Three steel pins stand in the side of a cast robot base and form a turning stop. This part ties their outer ends together.
- Pins, from the middle one as origin: (0, 0) and (±104.1, -46.8) mm.
- Each pin is 24 mm where it is pressed into the casting and 24.9 mm outside it, with a 36 mm head. The pins are pressed in last, through this part, with the underside of their heads 42 mm from the casting's seat.
- A rocker on the middle pin and buffers on the outer two fill the first 30 mm from the seat and must stay free.
- Worst load: 86 kN on the middle pin, 15 mm from the seat, and 40 kN roughly the opposite way on one outer pin.
- Indoors; 60 a year.

Standing alone, the middle pin would bend at its root with 86,000 x 15 / 1,357 = 950 MPa. Once the plate bears on its outer end it becomes a beam held at both ends, and the opposed load on the buffer pin closes part of the force through the tie.

The space between rocker and pin heads gives a 12 mm plate. With its middle 36 mm from the seat, it takes at most 86 x 15 / 36 = 36 kN from the middle pin. That presses on the bore with 36,000 / (25 x 12) = 120 MPa, which suits S355.

The outline is a shallow V that follows the three pins and keeps at least 11 mm of metal round every bore. It is cut by laser. The bores are drilled and reamed to 25 H7 in one jig, since their spacing matters more than the outline; 0.1 mm of play lets all three pins pass. The same play delays the plate's help: alone, the middle pin moves only 86,000 x 15² x (3 x 36 - 15) / (6 x 210,000 x 18,870) = 0.08 mm at the plate's height, so its root can see nearly the full 950 MPa before the plate bears. The pins' designer is therefore asked for 42CrMo4, hardened and tempered to about 40 HRC, with a yield point of at least 1,000 MPa. The middle pin then bears the worst load without yielding even before the plate helps, and the bores keep their play. The pin heads hold the plate, so it needs no screws.

CAD program (CadQuery, mm):

```python
"""Rocker bridge. The origin is on the middle pin's axis; z = 0 is the face toward the rocker, 30 mm from the casting's seat, and z points to the pin heads."""

import cadquery as cq

ROCKER_SWING = 37
ROCKER_WIDE = 70
ROCKER_BUFFER_D = 40
BRIDGE_T = 12
ROCKER_BUFFERS = [
    (
        cq.Location((0, 0, 0), (0, 0, 1), side * ROCKER_SWING)
        * cq.Location((side * (ROCKER_WIDE + ROCKER_BUFFER_D) / 2, -100, 0))
    ).toTuple()[0][:2]
    for side in (1, -1)
]
BORE_D = 25  # H7

edge = [(side * x, y) for side in (1, -1) for x, y in [(20, -34), (118, -80), (138, -34), (12, 26)][::side]]

# The flat that the torch cuts
plate = cq.Workplane("XY").polyline(edge).close().extrude(BRIDGE_T)
plate = plate.edges("|Z").filter(lambda e: abs(e.Center().x) > 100).fillet(22)
plate = plate.edges("|Z").filter(lambda e: e.Center().y > 0).fillet(24)
plate = plate.edges("|Z").filter(lambda e: abs(e.Center().x) < 30 and e.Center().y < 0).fillet(40)

# The reamed holes
result = (
    plate.faces(">Z")
    .workplane(origin=(0, 0, 0))
    .pushPoints([(0, 0), *ROCKER_BUFFERS])
    .hole(BORE_D)
)
```
